A floor scrubber's vacuum motor stands over its battery well, and this part carries it across the opening. With the motor's axis and the top of the surrounding floor as datum, the opening is 366 mm wide and runs from 178 ahead to 340 behind, M6 nuts sit in the floor at 192 each side, 65 ahead and 65 behind, and battery terminals begin about 100 below; the motor has three M6 posts on an 86 mm radius at 60, 180 and 300°, and its 92 mm body hangs down between them and needs cooling air. It weighs 2.4 kg, a foam gasket on top pushes down with another 80 N and seals only if its seat stays put, and 100 are needed a year.

About 105 N act in the middle of a 384 mm span, and the gasket needs a seat that hardly moves. A flat 4 mm plate, weakened by the motor's hole, would sag 2 to 4 mm. I fold down both long edges to make a channel 190 mm wide and 30 deep, and the sag falls to about 0.05 mm. The stress at the hole is 10 N m / 1,830 mm³ = 5.5 MPa.

The folded edges hang inside the opening with 4 mm free at each end. Only flat tongues, 158 mm wide, run on over the floor to the four screws, so the bridge lifts out to reach the batteries.

The hole is 110 mm and leaves 9 mm of air round the motor. Laser-cut and folded 5052 needs no tooling, and under the closed tank it can stay uncoated.

CAD program (FreeCAD, mm):

```python
"""Fan bridge. A channel across the battery well, on which the vacuum motor stands.
The motor's axis is at x = 0, y = 100, and z = 0 is the top of the floor; -y is ahead, and +x is the machine's left, from which the posts' angles count."""

import math
import FreeCAD as App
import Part
from FreeCAD import Vector

SIDES = (-1, 1)
CLEAR = {3: 3.4, 4: 4.5, 5: 5.5, 6: 6.6, 8: 9, 10: 11}  # ISO 273 clearance holes


def grid(dx, dy, x=0, y=0):
    return [(x + i * dx / 2, y + j * dy / 2) for i in SIDES for j in SIDES]


def polar(radius, angle, x=0, y=0):
    return x + radius * math.cos(math.radians(angle)), y + radius * math.sin(math.radians(angle))


FLOOR_T = 4
HATCHWAY = (-183, 183, -78, 440)  # over the batteries
FAN_Y = 100
FAN_BOLTS, FAN_BRIDGE_BOLTS, FAN_BRIDGE_W = [polar(86, a, y=FAN_Y) for a in (60, 180, 300)], grid(384, 130, y=FAN_Y), 190


def outline(x0, x1, y0, y1, radius):
    """A plate on the floor with rounded corners."""
    plate = Part.makeBox(x1 - x0, y1 - y0, FLOOR_T, Vector(x0, y0, 0))
    upright = [e for e in plate.Edges if abs(e.CenterOfMass.z - FLOOR_T / 2) < 1e-6]
    return plate.makeFillet(radius, upright)


def block(half, y0, y1, z0, z1, radius):
    """A bar along x, its two long top edges rounded."""
    bar = Part.makeBox(2 * half, y1 - y0, z1 - z0, Vector(-half, y0, z0))
    long_top = [e for e in bar.Edges if abs(e.CenterOfMass.z - z1) < 1e-6 and abs(e.CenterOfMass.x) < 1e-6]
    return bar.makeFillet(radius, long_top)


def discs(points, d):
    return [Part.makeCylinder(d / 2, FLOOR_T, Vector(x, y, 0)) for x, y in points]


y0, y1, bend, end = FAN_Y - FAN_BRIDGE_W / 2, FAN_Y + FAN_BRIDGE_W / 2, 10, FAN_BRIDGE_BOLTS[-1][0] + 10
half = HATCHWAY[1] - 4

# The bent sheet
bridge = block(half, y0, y1, -26, FLOOR_T, bend)
bridge = bridge.cut(block(half, y0 + FLOOR_T, y1 - FLOOR_T, -26, 0, bend - FLOOR_T))

# The tabs at its ends
bridge = bridge.fuse(outline(-end, end, y0 + bend + 6, y1 - bend - 6, 5)).removeSplitter()

# The fan's opening and the bolt holes
bridge = bridge.cut(discs([(0, FAN_Y)], 110) + discs(FAN_BOLTS + FAN_BRIDGE_BOLTS, CLEAR[6]))

result = bridge.removeSplitter()
Part.show(result)
```
